Tiles and joints on a pool floor are scrubbed by this part, which covers half of a cleaner's roller. The roller is a 60 mm tube whose axis runs 51 mm above the floor. Between the end wheel's flange and a ring at the tube's middle, 162.5 mm is free. A foam ring for traction, 102 mm outside, 88 mm inside and 57 mm wide, is stretched on over this part and must stay put, starting 13 mm from the wheel's end. The roller turns at 45 rpm in both directions. On the pool's edge the loaded machine, about 240 N, stands on eight such places. Worn ones are replaced by hand, without glue. Chlorinated water and sun are constant. Plan for 24,000 a year.

The part has to bend over uneven tiles and spring back, thousands of times an hour, in chlorine. That suggests EPDM rubber, pressed as one sleeve with its fins.

The bore is 58.4 mm, so the sleeve is stretched by 1.6 mm on the tube and holds without glue; whether it slips in a jam is to be tested. Twelve straight fins, 2.2 mm thick, reach the full 102 mm and so touch the floor beside the foam ring. Between them run rows of vees, about 1.6 mm thick, which meet the floor at changing angles and work in both directions.

Where the foam ring sits, the straight fins drop to 88.6 mm and the vees stop. The steps in the fins hold the ring sideways, and its 88 mm bore grips them.

Four radial mould segments part along rows of vees. Between these partings, no vee leans more than 15 degrees from its segment's draw, and the flat fins bend out.

CAD program (CadQuery, mm):

```python
"""Brush. A soft sleeve with straight fins and rows of vees between them; z = 0 is the roller's end."""

import cadquery as cq

ROLLER_L = 331
TUBE_D = 60
RING_D = 102
RING_SEAT = 88.6
RING_W = 57
RING_IN = 13
MIDDLE_W = 6
BRUSH_L = (ROLLER_L - MIDDLE_W) / 2
BRUSH_D, BRUSH_BORE, BRUSH_FINS, BRUSH_VEES, VEE_SWING = RING_D, 58.4, 12, 5, 3.6  # fins and vees reach the floor


def brush_vees():
    """The middle line of a row of vees: a short slant before the foam ring, and the zigzag after it."""
    start = RING_IN + RING_W + 2
    vee = (BRUSH_L - 2 - start) / BRUSH_VEES
    return [(-VEE_SWING, 1), (VEE_SWING, RING_IN - 1), *[(VEE_SWING * (-1) ** k, start + k * vee / 2) for k in range(2 * BRUSH_VEES + 1)]]


r, root, seat = BRUSH_D / 2, TUBE_D / 2 + 2, RING_SEAT / 2
fin = (  # a straight fin, lower where the foam ring sits
    cq.Workplane("XZ")
    .polyline([(root - 1, 0), (r, 0), (r, RING_IN), (seat, RING_IN), (seat, RING_IN + RING_W), (r, RING_IN + RING_W), (r, BRUSH_L), (root - 1, BRUSH_L)])
    .close()
    .extrude(1.1, both=True)
)
vees = cq.Workplane("YZ", origin=(root - 1, 0, 0))
for line in (brush_vees()[:2], brush_vees()[2:]):
    vees = vees.polyline([(u + 1, z) for u, z in line] + [(u - 1, z) for u, z in line[::-1]]).close()
vees = vees.extrude(r - root + 0.8)
row = fin.union(vees.rotate((0, 0, 0), (0, 0, 1), 180 / BRUSH_FINS))

brush = cq.Workplane("XY").circle(root).circle(BRUSH_BORE / 2).extrude(BRUSH_L)
for k in range(BRUSH_FINS):
    brush = brush.union(row.rotate((0, 0, 0), (0, 0, 1), k * 360 / BRUSH_FINS))

result = brush
```
